Cross plate on the long side of a grab's equipment bay; the hood lifts the bay by it.

- Datum: centreline, at the top of a 248 wide cylinder notch. Heights go up from there.
- It joins end walls with inner faces at ±558, up to height 185, and two uprights at ±124 to ±144.
- Hood: five fitted bolts with 17 mm shanks, pitch 241, height 224. Together they lift 44 kN; each shank reaches 8 mm into the plate. Their M16 nuts sit on its inner face, out of reach once panel and hood are on.
- The hood's roof slopes inward at 56° above height 185.
- Removable panel: five M12 bolts from outside, pitch 241, height 35.
- The panel first hangs on two hooks at ±360, each 10 thick and 26 high, resting at height 38. They go in raised by 10.
- Batteries slide out underneath, outside the uprights; their tops reach height 9.
- Seawater, hands at the edges. Four needed yearly.

Everything meets this plate flat, so it is laser cut from 12 mm S355, welded to walls and uprights, and painted.

Between the uprights it reaches down to the notch. Outside them its lower edge is at 17, which leaves 8 mm over the batteries. Above 185 its ends slope at 56° to follow the roof, and the top at 258 leaves 25 mm of steel over the fitted holes.

Each fitted bolt takes 44 / 5 = 8.8 kN. On 17 × 8 mm that is about 65 MPa in bearing. These holes are reamed together with the hood's after welding, or only a few shanks would carry. Their nuts are then tacked to the plate's inside with the bolts in, so that they line up and cannot turn.

The M12 holes are tapped in the plate, one diameter deep, so nobody needs to hold a nut inside. The hook openings are 24 × 32, enough for a raised hook and some sideways error. Edges are broken 0.5 mm.

The part in CadQuery (millimetres):

```python
"""Belt. Hood and bay panel are bolted to its outside; its holes are drilled from theirs, and the hood's are reamed together with them."""

from math import radians, tan
import cadquery as cq

EDGE_BREAK = 0.5  # comes off the cut edges that a hand meets, where a piece is too large to tumble
BAY_W = 1140
BAY_Z = 1080
EAVE_Z = 1483
SIDE_T = 12
BELT_T = 12
BULKHEAD_T = 20
INNER_X = BAY_W / 2 - SIDE_T
NOTCH_W, NOTCH_Z = 248, 1295
SIDE_H = 400
ANGLE_H = 70
LEDGE_Z = 1366
BAND_BOLT_X = [241 * k for k in range(-2, 3)]
BAND_BOLT_H = 36
FIT_D = 17
HOOK_X = 360
HOOK_Z = 1333
HOOK_PLAY = 0.5
HOOK_WAY_W = 24
HOOK_WAY_H = 32
HATCH_Z = LEDGE_Z - BAND_BOLT_H - 18  # the batteries slide out under the belt
HOOD_SLOPE = 56


def mirrored(half):
    """A whole outline from its right half."""
    return [*half, *[(-x, y) for x, y in reversed(half)]]


BELT_BOLTS, BELT_FITS = ([(x, z - NOTCH_Z) for x in BAND_BOLT_X] for z in (LEDGE_Z - BAND_BOLT_H, EAVE_Z + BAND_BOLT_H))

knee, top = BAY_Z + SIDE_H - NOTCH_Z, EAVE_Z + ANGLE_H - NOTCH_Z
post, hatch = NOTCH_W / 2 + BULKHEAD_T, HATCH_Z - NOTCH_Z
hook_way_y = HOOK_Z - HOOK_PLAY - NOTCH_Z + HOOK_WAY_H / 2

hook_ways = (
    cq.Workplane("XY")
    .pushPoints([(-HOOK_X, hook_way_y), (HOOK_X, hook_way_y)])
    .rect(HOOK_WAY_W, HOOK_WAY_H)
    .extrude(BELT_T)
    .edges("|Z")
    .fillet(2)
)

belt = (
    cq.Workplane("XY")
    .polyline(mirrored([(post, 0), (post, hatch), (INNER_X, hatch), (INNER_X, knee), (INNER_X - (top - knee) / tan(radians(HOOD_SLOPE)), top)]))
    .close()
    .extrude(BELT_T)
    .cut(hook_ways)
    .faces("|Z")
    .edges()
    .chamfer(EDGE_BREAK)
    .faces(">Z")
    .workplane(origin=(0, 0, 0))
    .pushPoints(BELT_BOLTS)
    .hole(12)
    .pushPoints(BELT_FITS)
    .hole(FIT_D)
)

result = belt
```
